A robot mower carries its mobile-data modem on a removable hatch under the tail. The hatch closes an opening in the flat floor of the sealed chassis. Datum: the floor's underside, on the centre line; y is measured aft from the drive axle.

- Opening: 62 x 43 mm, centred at y 322.5.
- Four 3.5 mm screws go up into the chassis at x ±37, y 294 and y 351.
- Foam gasket: a ring 3 mm wide and 2 mm thick, 70 x 51 mm inside, to be squeezed to 1.4 mm.
- Modem board: 52 x 36 mm, on two 2.9 mm screws at x ±22, y 322, with its underside 5 mm above the datum. It comes out with the hatch.
- Hinge feet stand on the floor from 47 mm either side of the centre line.
- Radio waves must pass. Hose jets, wet grass and stones strike it from below.
- 50,000 a year.

The hatch has to seal, carry the modem and let its signal through, so it is a plastic moulding. PP-GF30 takes up little water and keeps the plate stiff between four screws.

The plate is 88 x 71 x 3 mm, which clears the hinge feet. A groove 1.4 mm deep holds the gasket; when the plate meets the floor, the 2 mm foam is squeezed by 30 %. The groove is 4 mm wide, so the 3 mm ring has room to spread.

Inside the groove the plate is domed to 5 mm below the floor, hollow above, which stiffens the middle. The dome's 11 mm corners let the groove swing clear of the screws, so all four holes lie outside the seal. Each has a spot face 0.8 mm deep for the head.

Two bosses rise 5 mm through the opening to the modem. Their pilot holes end inside the floor, so no screw makes a leak. Everything draws straight, in a two-plate mould.

The model, in build123d:

```python
"""Modem hatch."""

import math
from build123d import *

WALL = 3
DRAFT = 1
PIN_DRAFT = 0.6
BOSS_D = 7.6
CLEAR_D = 4
SMALL_BOSS_D = 6.2
SMALL_PILOT_D = 2.3
GROOVE_DEPTH = 1.4
REAR_HATCH_PLAN = [(0, 287, 0), (44, 287, 8), (44, 358, 8), (0, 358, 0)]
REAR_DOME = [(0, 298, 0), (34, 298, 11), (34, 347, 11), (0, 347, 0)]
REAR_HATCH_SCREWS, HATCH_SPOT_FACE = [(37, 294), (37, 351)], 0.8
MODEM_Y, MODEM_SCREW_X, MODEM_RISE = 322, 22, 5


def tan(degrees):
    return math.tan(math.radians(degrees))


def pairs(places):
    """Each place on the left and on the right."""
    return [(side * x, *rest) for x, *rest in places for side in (1, -1)]


def whole(half):
    """A symmetric outline from its left half; corners on the centre line that don't turn are dropped."""
    full = [*half, *((-x, *rest) for x, *rest in reversed(half) if x)]
    return [c for c in full if c[0] or len(c) < 3 or c[2]]


def outline(corners, z=0, inset=0):
    """The wire of an outline at height z, drawn in by inset, with its corners rounded."""
    points, runs = [Vector(x, y, z) for x, y, _ in corners], []
    for k, (_, _, radius) in enumerate(corners):
        a, b = (points[k] - points[k - 1]).normalized(), (points[(k + 1) % len(points)] - points[k]).normalized()
        turn, inward = math.atan2(a.cross(b).Z, a.dot(b)), Vector(0, 0, 1).cross(a + b).normalized()
        corner = points[k] + inward * inset / math.cos(turn / 2)
        radius = radius and max(radius - math.copysign(1, turn) * inset, 0.5)
        reach, rise = radius * math.tan(abs(turn) / 2), math.copysign(radius / math.cos(turn / 2) - radius, turn)
        runs.append((corner - a * reach, corner + inward * rise, corner + b * reach))
    edges = []
    for run, following, corner in zip(runs, runs[1:] + runs[:1], corners):
        edges += [Edge.make_three_point_arc(*run)] if corner[2] else []
        edges.append(Edge.make_line(run[2], following[0]))
    return Wire(edges)


def block(corners, z0, z1, inset=0, draft=DRAFT):
    """A drafted block: it has its size at z0 and narrows toward z1."""
    return Solid.make_loft([outline(corners, z0, inset), outline(corners, z1, inset + abs(z1 - z0) * tan(draft))], ruled=True)


def peg(x, y, z0, z1, d, draft=PIN_DRAFT):
    """A drafted boss or core pin: it has its diameter at z0 and narrows toward z1."""
    base, height = Plane((x, y, z0), x_dir=(1, 0, 0), z_dir=(0, 0, z1 - z0)), abs(z1 - z0)
    return Solid.make_cone(d / 2, d / 2 - height * tan(draft), height, base) if draft else Solid.make_cylinder(d / 2, height, base)


def bore(x, y, z0, z1, d):
    return peg(x, y, z0, z1, d, 0)


def boss(x, y, tip, root, d=BOSS_D):
    """A screw boss, which widens toward its root."""
    return peg(x, y, tip, root, d, -PIN_DRAFT)


def band(corners, z0, z1, outer, inner):
    """A closed strip that follows an outline between two insets."""
    return Solid.extrude(Face(outline(corners, z0, outer), [outline(corners, z0, inner)]), (0, 0, z1 - z0))


def hatch(plan, dome, screws, depth):
    """A lid, drawn hanging from z = 0, with a dome inside its gasket's groove."""
    add([block(whole(plan), 0, -WALL, draft=0), block(whole(dome), -1, -depth, draft=8)])
    add([block(whole(dome), 1, 2.5 - depth, 2.2, 8), band(whole(dome), -GROOVE_DEPTH, 1, -4.5, -0.5),
        *(bore(x, y, -4, 1, CLEAR_D) for x, y in pairs(screws))], mode=Mode.SUBTRACT)
    add([bore(x, y, -4, HATCH_SPOT_FACE - WALL, 8) for x, y in pairs(screws)], mode=Mode.SUBTRACT)


with BuildPart() as lid:
    hatch(REAR_HATCH_PLAN, REAR_DOME, REAR_HATCH_SCREWS, 5)
    add(block(whole(REAR_DOME), -6, -4.4, 4.5, 8), mode=Mode.SUBTRACT)
    add([boss(x, MODEM_Y, MODEM_RISE, -3, SMALL_BOSS_D) for x in (MODEM_SCREW_X, -MODEM_SCREW_X)])
    add([peg(x, MODEM_Y, MODEM_RISE, -3.3, SMALL_PILOT_D) for x in (MODEM_SCREW_X, -MODEM_SCREW_X)], mode=Mode.SUBTRACT)

result = lid.part
```
